A contact bumper has to be held on the front of a mobile robot's nose plate; please design the bracket. Datum: the plate's top face and the bumper's flat back, which stands upright 0.5 mm ahead of the plate's edge.

The plate has three M5 threads in a row 21 mm behind the bumper's back, at the middle and 62 mm to each side. The bumper's back has three M5 threads, 8 mm deep, at the same side positions and 18 mm above the plate. It reaches 28 mm above the plate, and nothing should show over it. A panel stands 31 mm behind the bumper's back. A screwdriver must pass the plate 90 mm to each side of the middle, through 10 mm holes.

A collision can push with 400 N at the upper screws. Ten a year, indoors.

Two rows of threads on faces at right angles call for a plain angle: 5052 sheet, 3 mm thick, laser cut and bent once with a 4 mm inside radius.

The worst push bends the upright leg about the plate's top: 400 N × 18 mm = 7.2 N m. Over a length of 152 mm the section modulus is 152 × 3² / 6 = 228 mm³, so the stress is 32 MPa, far below what 5052-H32 yields at. The length also leaves 9 mm to each screwdriver hole.

The foot is 29 mm deep and stops 2 mm short of the panel. The upright leg is 27 mm high and stays hidden behind the bumper. Six 5.5 mm holes take M5 screws, and the foot's holes clear the bend by 11 mm, so they stay round. Black powder coat finishes it.

The part in FreeCAD (millimetres):

```python
"""Bumper angle. The plate's top face lies at z = 96 and the bumper's back at x = -231; the robot's front is toward -x."""

import math

import FreeCAD as App
import Part
from FreeCAD import Vector

DOWN = Vector(0, 0, -1)
FRONT = Vector(-1, 0, 0)
CLEARANCE = {3: 3.4, 4: 4.5, 5: 5.5, 6: 6.6, 8: 9, 10: 11}  # ISO 273 medium
PLATE, SHEET, BEND_R = 6, 3, 4
END_X = (200, 216)
CASTER_H = 90
CASTER_TOP = CASTER_H + PLATE
BUMPER_X = -231
BUMPER_Z = (86, 124)

ANGLE_HALF = 76
BUMPER_FIXINGS = [(BUMPER_X + 21, k * (ANGLE_HALF - 14)) for k in (-1, 0, 1)]


def bend(x, z, radius):
    """A quarter arc about (x, z), from its lowest point to its frontmost."""
    d = radius * math.sqrt(0.5)
    return Part.Arc(
        Vector(x, -ANGLE_HALF, z - radius),
        Vector(x - d, -ANGLE_HALF, z - d),
        Vector(x - radius, -ANGLE_HALF, z),
    ).toShape()


def make_bumper_angle():
    end, top = -END_X[0] - 2, BUMPER_Z[1] - 1
    x, z = BUMPER_X + SHEET + BEND_R, CASTER_TOP + SHEET + BEND_R
    outer = bend(x, z, BEND_R + SHEET)
    inner = bend(x, z, BEND_R)

    bottom = Part.makePolygon([
        Vector(x, -ANGLE_HALF, CASTER_TOP),
        Vector(end, -ANGLE_HALF, CASTER_TOP),
        Vector(end, -ANGLE_HALF, CASTER_TOP + SHEET),
        Vector(x, -ANGLE_HALF, CASTER_TOP + SHEET),
    ])
    upright = Part.makePolygon([
        Vector(BUMPER_X + SHEET, -ANGLE_HALF, z),
        Vector(BUMPER_X + SHEET, -ANGLE_HALF, top),
        Vector(BUMPER_X, -ANGLE_HALF, top),
        Vector(BUMPER_X, -ANGLE_HALF, z),
    ])
    section = Part.Face(Part.Wire(bottom.Edges + [inner] + upright.Edges + [outer]))
    part = section.extrude(Vector(0, 2 * ANGLE_HALF, 0))

    holes = []
    for hole_x, y in BUMPER_FIXINGS:
        to_plate = Vector(hole_x, y, CASTER_TOP + SHEET)
        to_bumper = Vector(BUMPER_X + SHEET, y, BUMPER_Z[1] - 10)
        holes.append(Part.makeCylinder(CLEARANCE[5] / 2, SHEET, to_plate, DOWN))
        holes.append(Part.makeCylinder(CLEARANCE[5] / 2, SHEET, to_bumper, FRONT))
    return part.cut(holes)


result = make_bumper_angle()
Part.show(result)
```
